The first gear of a steering servo sits on the motor's 1.5 mm shaft, which ends 2.85 mm above the motor's face; a fixed boss on that face is 1.2 mm high. It drives a brass wheel with 50 teeth, module 0.3, 20 degrees and shift -0.4, at 9 mm centres and in a 5:1 ratio. That wheel is 0.8 mm thick, starts 1.6 mm above the motor's face and floats by up to 0.2 mm. Round the pinion there is a room 4.3 mm across and 3.2 mm high. The motor reaches 22,500 rpm and stalls at 6.8 mN m, in either direction. The teeth are greased, and 100,000 servos a year need one each.

A 5:1 ratio on 50 teeth leaves 10 for the pinion. So few teeth would normally be undercut; a shift of +0.4 all but avoids it and leaves 0.5 mm of metal between the roots and the bore.

The load is small: 6.8 / 1.5 = 4.5 N, or about 57 MPa at the roots over the wheel's 0.8 mm face. Free-cutting brass is enough, and it is quick to turn, ream and hob. Brass on brass at this speed does need a wear test.

The pinion is 1.5 mm long, from 1.35 to 2.85 mm over the motor's face. It clears the boss by 0.15 mm, ends level with the shaft and covers the wheel wherever it floats. The tips are 3.84 mm across, 0.23 mm from the room's wall.

The 1.48 mm bore presses onto the shaft, so there is no key or screw to unbalance it.

CAD program (CadQuery, mm):

```python
"""Motor pinion."""

import math
import cadquery as cq

EDGE_BREAK = 0.1  # on gears and bushes
PRESSURE_ANGLE = 20
MODULE = 0.3
TEETH = 10
SHIFT = 0.4
THINNED = 0.01  # taken off each tooth for backlash

PITCH_D = MODULE * TEETH
TIP_D = MODULE * (TEETH + 2 + 2 * SHIFT)
ROOT_D = MODULE * (TEETH - 2.5 + 2 * SHIFT)

MOTOR_PINION_L = 1.5
MOTOR_PINION_BORE = 1.48  # H7, on an h6 shaft


def polar(radius, angle):
    return radius * math.cos(math.radians(angle)), radius * math.sin(math.radians(angle))


def half_tooth(radius):
    """Half the angle that an involute tooth spans at that radius."""
    involute = lambda a: math.tan(a) - a
    alpha = math.radians(PRESSURE_ANGLE)
    base = PITCH_D / 2 * math.cos(alpha)
    thick = MODULE * (math.pi / 2 + 2 * SHIFT * math.tan(alpha)) - THINNED
    return math.degrees(thick / PITCH_D + involute(alpha) - involute(math.acos(min(base / radius, 1))))


def toothed(over):
    """A spur gear's outline with a tooth on +x and round roots; over: the diameter over its teeth."""
    tip, root = over / 2, ROOT_D / 2
    foot, step = root + MODULE / 4, 360 / TEETH
    shares = (0, 0.15, 0.35, 0.7, 1)  # a strongly curved flank takes two arcs
    flank = [(r, half_tooth(r)) for r in (foot + (tip - foot) * share for share in shares)]
    rising, falling = [(r, -half) for r, half in flank], flank[::-1]
    corners = [*rising, (tip, 0), *falling, (root, step / 2), (foot, step - flank[0][1])]
    outline = cq.Workplane("XY").moveTo(*polar(*corners[0]))
    for tooth in range(TEETH):
        points = [polar(r, angle + tooth * step) for r, angle in corners]
        for k in range(0, len(points) - 1, 2):
            outline = outline.threePointArc(points[k + 1], points[k + 2])
    return outline.close()


def turned(points):
    """A turned piece, from the (diameter, z) corners of its half section."""
    section = cq.Workplane("XZ").polyline([(d / 2, z) for d, z in points]).close()
    return section.revolve(360, (0, 0, 0), (0, 1, 0))


def pinion_profile(length):
    """The turned outside of a pinion from its lower face up."""
    tip, c = TIP_D, EDGE_BREAK
    return [(tip - 2 * c, 0), (tip, c), (tip, length - c), (tip - 2 * c, length)]


length = MOTOR_PINION_L
bore = MOTOR_PINION_BORE

blank = turned([(bore, 0), *pinion_profile(length), (bore, length)])
teeth = toothed(TIP_D + THINNED).extrude(length)

result = blank.intersect(teeth)
```
